This is the carrier for the suction cups of a robot's sheet gripper. Positions are from the tool axis, x toward the press.

- The blank is 540 × 490 mm and lies from x −78 to 462. Blanks weigh up to 10 kg.
- The front 100 mm of the blank must stay free for the dies.
- Six cups, 60 mm across, 95 N each, on M12 stems with nuts behind.
- Above lies a block, 70 × 80 mm, with four M8 screws at (±22, ±30). They pass through the carrier.
- Two cross bars, 25 mm wide, lie at y ±175, with M6 threads at x ±10. Side plates reach out to x ±41 and y ±195.
- A vacuum manifold sits on top, held by two M4 screws, 82 mm apart, near the middle of the cups.
- Low mass, since it counts against payload. Handled often.
- 300 a year.

The cups have to reach well forward but stop short of the dies. I set them in three rows at x 0, 155 and 310, y ±140. The last cup ends at 340, which leaves 122 mm of the blank free.

A ladder does this with little metal: two rails, 36 mm wide, a bar at the front and one at x 155 for the manifold. Behind, a solid strip, 82 × 390 mm, covers block, side plates and cross bars.

Stiffness sets the thickness. With 10 kg, the front cups put about 44 N on the rail ends and the middle ones 33 N. At 8 mm the front sags by about 1.6 mm; at 6 mm it would be 3.8. Stress at the root is only some 20 MPa.

I laser cut it from 6061-T6 with 8 mm radii in the corners, tap the M4 threads in a jig, break the edges on the mill and anodise it.

The model, in build123d:

```python
"""Cup frame. It is drawn upside down: z = 0 is its top face, against the block, and z runs down toward the cups."""

import math
from typing import NamedTuple
from build123d import *

PITCH = {3: 0.5, 4: 0.7, 5: 0.8, 6: 1, 8: 1.25, 10: 1.5, 12: 1.75, 14: 2, 16: 2}
TAP_DRILL = {3: 2.5, 4: 3.3, 5: 4.2, 6: 5, 8: 6.8, 10: 8.5, 12: 10.2, 14: 12, 16: 14}
CLEARANCE = {3: 3.4, 4: 4.5, 5: 5.5, 6: 6.6, 8: 9, 10: 11, 12: 13.5, 16: 17.5}


def face_z(z, way=1, x=0, y=0):
    return Plane((x, y, z), x_dir=(1, 0, 0), z_dir=(0, 0, way))


def grid(us, vs):
    return [(u, v) for u in us for v in vs]


def span(limits):
    return limits[1] - limits[0]


def middle(limits):
    return (limits[0] + limits[1]) / 2


class Screws(NamedTuple):
    """A screwed joint. The heads bear on the plane; grip is what they clamp, sink the counterbore over them, through the wall that is tapped right through, deeper what a blind thread has to spare, passage how far a grease port is drilled on; flush heads are countersunk under the plane."""
    plane: Plane
    points: list
    size: int
    length: float
    grip: float
    sink: float = 0
    through: float = 0
    deeper: float = 0
    passage: float = 0
    flush: bool = False

    @property
    def thread(self):
        return self.through or math.ceil(self.length - self.grip + 1.5 * PITCH[self.size]) + self.deeper

    @property
    def drilled(self):
        return self.through or self.passage or self.thread + math.ceil(2.5 * PITCH[self.size])

    def seen_from(self, plane):
        return self._replace(plane=Plane(plane.location.inverse() * self.plane.location))


ADAPTER_STEPS = ((92, 10), (106, 22), (100, 25), (112, 38))
BLOCK_SIZE, BLOCK_Z = (70, 80), (ADAPTER_STEPS[-1][1], 138)
GRIPPER_T = 6
FRAME_T = 8
TRUSS_HALF = 195
BLOCK_SCREWS = Screws(face_z(BLOCK_Z[1] + FRAME_T), grid((-22, 22), (-30, 30)), 8, 120, BLOCK_Z[1] - BLOCK_Z[0] + FRAME_T)
TIE_Y, TIE_SECTION = 175, (25, 20)
FRAME_SCREWS = Screws(face_z(BLOCK_Z[1] + FRAME_T), grid((-10, 10), (-TIE_Y, TIE_Y)), 6, 25, FRAME_T, through=TIE_SECTION[1])
FRAME_X, FRAME_RAIL, CUPS = (-41, 330), 36, grid((0, 155, 310), (-140, 140))
STEM_SIZE = 12
MANIFOLD_X = 155
MANIFOLD_SCREWS = Screws(face_z(BLOCK_Z[1] - 5, -1, MANIFOLD_X), grid((0,), (-41, 41)), 4, 12, 5, through=FRAME_T)


def spun(profile, plane=Plane.XY):
    """A solid of revolution about the plane's normal, from (radius, height) points."""
    outline = Face(Wire.make_polygon([(r, 0, z) for r, z in profile]))
    return Solid.revolve(outline, 360, Axis.Z).moved(plane.location)


def cut(*tools):
    for tool in tools:
        add(tool, mode=Mode.SUBTRACT, clean=False)


def pattern(plane, points, profile):
    tool = spun(profile)
    return [[tool.moved(plane.location * Pos(*p)) for p in points]]


def tapped(*joints):
    """The threads that the screws go into, at their major diameter; a stud or plug has its spot face."""
    tools = []
    for s in joints:
        major, core, face = s.size / 2, TAP_DRILL[s.size] / 2, spot_face(s) / 2
        head = [(0, s.sink), (face, s.sink), (face, 0), (major, 0)] if s.sink and not s.grip else [(0, 0.5), (major, 0.5)]
        end = [(major, -s.through - 0.5), (0, -s.through - 0.5)] if s.through else [(major, -s.thread), (core, -s.thread), (core, -s.drilled), (0, -s.drilled - 0.6 * core)]
        tools += pattern(s.plane.offset(-s.grip), s.points, head + end)
    return tools


def spot_face(s):
    return {6: 22, 12: 32}.get(s.size, 0)


def holes(points, d):
    with BuildSketch() as round_holes, Locations(*points):
        Circle(d / 2)
    return round_holes.sketch


def passing(screws):
    return holes(screws.points, CLEARANCE[screws.size])


def flat_piece(blank, thickness, *machined):
    with BuildPart() as piece:
        extrude(blank, amount=thickness, dir=(0, 0, 1))
        if machined:
            cut(*machined)
    return piece.part


def cup_frame_blank():
    half, rail = BLOCK_SIZE[0] / 2 + GRIPPER_T, CUPS[1][1]
    with BuildSketch() as blank:
        Rectangle(2 * half, 2 * TRUSS_HALF)
        with Locations((middle(FRAME_X), 0)):
            Rectangle(span(FRAME_X), 2 * rail + FRAME_RAIL)
        for x0, x1 in ((half, MANIFOLD_X - FRAME_RAIL / 2), (MANIFOLD_X + FRAME_RAIL / 2, FRAME_X[1] - FRAME_RAIL)):
            with Locations(((x0 + x1) / 2, 0)):
                Rectangle(x1 - x0, 2 * rail - FRAME_RAIL, mode=Mode.SUBTRACT)
        fillet(blank.vertices(), 8)
        add([passing(BLOCK_SCREWS), passing(FRAME_SCREWS), holes(CUPS, STEM_SIZE + 0.5)], mode=Mode.SUBTRACT)
    return blank.sketch


MANIFOLD_THREADS = MANIFOLD_SCREWS.seen_from(face_z(BLOCK_Z[1]))

result = flat_piece(cup_frame_blank(), FRAME_T, *tapped(MANIFOLD_THREADS))
```
